Under a small service lid on an outdoor electronics box, this seal keeps rain out of a slot 12 mm wide and 40 mm long in the flat deck. The lid has a recess of 18 × 46 mm, 0.8 mm deep, centred over the slot, and two M3 screws 56 mm apart pull it down metal to metal. It should survive repeated opening, and 40 a year are needed.

The lid seats metal to metal, so the recess alone sets the squeeze. A 1 mm sheet in 0.8 mm is pressed by 20 per cent, moderate enough for solid rubber to recover after each opening. EPDM stands weather and sunlight.

I leave the sheet whole instead of cutting a frame. A frame would be only 2.5 mm wide and would twist as it is laid in. The closed middle costs nothing and can bulge into the slot.

At 17 × 45 mm it overlaps the slot by 2.5 mm all round and leaves 0.5 mm to the recess wall, because rubber under pressure has to spread somewhere. The corners have a 6 mm radius to follow the recess. It is laser-cut, so no die is needed.

The part in CadQuery (millimetres):

```python
"""Lid gasket."""

import cadquery as cq

GASKET = (17, 45, 1)

result = (
    cq.Workplane("XY")
    .rect(GASKET[0], GASKET[1])
    .extrude(GASKET[2])
    .edges("|Z")
    .fillet(GASKET[0] / 2 - 2.5)
)
```
